Each wheel of a small off-road robot is driven directly by a gear motor. This part joins the motor's shaft to a bought wheel. Distances run outward from the end face of the gearbox's boss.

- Shaft: 6 mm, projecting 15 mm; its outer 12 mm has a flat, 5.5 mm across.
- The boss stands still and must not be rubbed.
- Wheel: hexagon socket 12.2 mm across flats, 5.5 mm deep, its floor at 31 mm. An M4 x 10 screw clamps it through a 3 mm web and a 0.8 mm washer.
- Torque: up to 1.05 N m, both ways, with frequent reversals.
- Wheel load: 100 N at 36 mm when dropping off a step.
- The wheel must come off without disturbing the shaft joint.
- Damp grass and dust.
- Make 2,000 a year.

Free-cutting brass turns and taps quickly and does not rust on damp ground. The blank is 15 mm round bar, because a 12 mm hexagon is 13.9 mm over its corners.

The hub is 30 mm long. Its 6 mm bore is 14 mm deep with a flat floor that stops on the shaft's end. This sets the position without a gauge and leaves 1 mm to the boss.

Two tapped M4 cross holes, 5 and 11 mm from the inner end, take set screws. Both land fully on the shaft's flat, so reversals do not rely on friction on a round shaft. The wall there is 4.5 mm, enough for about six turns of thread.

The outer 8 mm is milled to the hexagon, with a tapered nose to lead it into the socket. The M4 thread in the end is 9 mm deep; the wheel screw uses 6.2 mm. At the outer cross hole, 100 N × 24 mm gives only about 10 MPa.

The model, in FreeCAD:

```python
"""Hub. Its axis is z, outward; z = 0 is its inner end, 1 mm out from the end face of the gearbox's boss."""

import math

import FreeCAD as App
import Part
from FreeCAD import Vector

M4 = 4
SHAFT_D = 6
SHAFT_L = 21  # from the gearbox's face, at the foot of the boss
BOSS_H = 6
HUB_AF, HUB_L, HUB_D, HUB_HEX_L = 12, 30, 15, 8
HUB_THREAD_L, HUB_TAP_DRILL = 9, 3.3
HUB_CHAMFER, HUB_FACE_D = 0.4, 11
SET_SCREW_Z = (5, 11)
HUB_GAP = 1  # to the gearbox's boss
HUB_BORE_L = SHAFT_L - BOSS_H - HUB_GAP  # its flat floor stops on the shaft's end

c, nose = HUB_CHAMFER, (HUB_D - HUB_FACE_D) / 2
profile = [Vector(x, 0, z) for x, z in (
    (SHAFT_D / 2 + c, 0), (HUB_D / 2 - c, 0), (HUB_D / 2, c), (HUB_D / 2, HUB_L - nose), (HUB_FACE_D / 2, HUB_L),
    (M4 / 2 + c, HUB_L), (M4 / 2, HUB_L - c), (M4 / 2, HUB_L - HUB_THREAD_L),
    (HUB_TAP_DRILL / 2, HUB_L - HUB_THREAD_L), (HUB_TAP_DRILL / 2, HUB_BORE_L),
    (SHAFT_D / 2, HUB_BORE_L), (SHAFT_D / 2, c))]
hub = Part.Face(Part.makePolygon(profile + profile[:1])).revolve(Vector(0, 0, 0), Vector(0, 0, 1), 360)

hex_r = HUB_AF / 2 / math.cos(math.pi / 6)  # to a corner
corners = [Vector(hex_r * math.cos(i * math.pi / 3), hex_r * math.sin(i * math.pi / 3), HUB_L - HUB_HEX_L)
           for i in range(6)]
hexagon = Part.Face(Part.makePolygon(corners + corners[:1])).extrude(Vector(0, 0, HUB_HEX_L))
ring = Part.makeCylinder(HUB_D, HUB_HEX_L, Vector(0, 0, HUB_L - HUB_HEX_L)).cut(hexagon)
hub = hub.cut(ring)

for z in SET_SCREW_Z:
    hub = hub.cut(Part.makeCylinder(M4 / 2, HUB_D, Vector(0, 0, z), Vector(0, 1, 0)))  # tapped M4, over the shaft's flat

result = hub.removeSplitter()
Part.show(result)
```
